Background: the air cylinder that swings a sprue picker's arm rocks on a fixed post at its lower end. The post stands out from a cast aluminium lug. Design the post.

Requirements, measured from the lug's face:

- Lug: an M16 threaded hole, 30 mm deep, square to the face.
- Cylinder eye, with its own ball joint: 16 mm bore, 21 mm wide, its middle 36 mm out.
- The eye rocks up to about 17° each way and must not come off or bind.
- Load: up to 1,570 N across the post, in both directions.
- It must be possible to tighten it with an ordinary spanner.
- Surroundings: workshop air with oil mist.
- Quantity: 400 a year.

Everything sits on one axis, so the post is turned in one piece from 25.4 mm hexagon bar. The hexagon is left standing for 25.4 mm as spacer, shoulder and spanner flats at once.

Bending is greatest at the lug: 1,570 N × 36 mm = 57 N m. The 13 mm relief behind the thread would see about 260 MPa if it took all of that. Tightened, the wide shoulder bears on the lug and takes most of it. C45 is chosen so that the relief would not yield even in a loose post.

The stud is 26 mm long, which gives the aluminium 23 mm of thread. The journal is 0.05 mm under 16 mm and 21.2 mm long, so the eye stays free when a washer is screwed to the end. An M8 thread, 16 mm deep, takes that screw. Pressure in the eye is only 1,570 / (16 × 21) = 4.7 MPa, and the eye's own ball joint takes the rocking, so no bush is needed. The post is blackened.

CAD program (OpenSCAD, mm):

```openscad
// Pivot post.

$fn = 96;
eps = 0.01;

LEAD = 0.5;  // lead-in chamfer on bores and shaft ends
PITCH = 1.25;  // M8, ISO 261 coarse
LINK_Y = 122;  // plane of the swing cylinder
POST_Y = 86;
POST_AF = 25.4;
POST_STUD = 26;
POST_JOURNAL = 16;
EYE_W = 21;

POST_HEX_L = LINK_Y - EYE_W / 2 - 0.1 - POST_Y;
POST_END = POST_HEX_L + EYE_W + 0.2;

STUD_D = 16;
GROOVE_D = 13;
GROOVE_W = 3;
THREAD_D = 8;
THREAD_CORE = 6.8;
THREAD_DEPTH = 16;

module hexagon(af, z0, z1) {
    translate([0, 0, z0])
        linear_extrude(z1 - z0)
            circle(r = af / 2 / cos(30), $fn = 6);
}

// The turned piece along z, its edges broken by LEAD.
module turned() {
    stud = STUD_D / 2;
    root = GROOVE_D / 2;
    corner = POST_AF / 2 / cos(30);
    journal = (POST_JOURNAL - 0.05) / 2;
    rotate_extrude()
        polygon([
            [0, -POST_STUD],
            [stud - LEAD, -POST_STUD],
            [stud, -POST_STUD + LEAD],
            [stud, -GROOVE_W],
            [root, -GROOVE_W],
            [root, 0],
            // the chamfers run out just past the corners of the hexagon
            [corner - LEAD, 0],
            [corner + eps, LEAD + eps],
            [corner + eps, POST_HEX_L - LEAD - eps],
            [corner - LEAD, POST_HEX_L],
            [journal, POST_HEX_L],
            [journal, POST_END - LEAD],
            [journal - LEAD, POST_END],
            [0, POST_END]
        ]);
}

// A tapped blind hole that runs down from z = 0, with its drilled core and point.
module tapped(d, core, depth, pitch) {
    deep = depth + 3 * pitch;
    rotate_extrude()
        polygon([
            [0, eps],
            [0, -deep - core / 2 * tan(31)],
            [core / 2, -deep],
            [core / 2, -depth],
            [d / 2, -depth],
            [d / 2, eps]
        ]);
}

difference() {
    intersection() {
        turned();
        hexagon(POST_AF, -POST_END - 1, POST_END + 1);
    }
    translate([0, 0, POST_END])
        tapped(THREAD_D, THREAD_CORE, THREAD_DEPTH, PITCH);
}
```
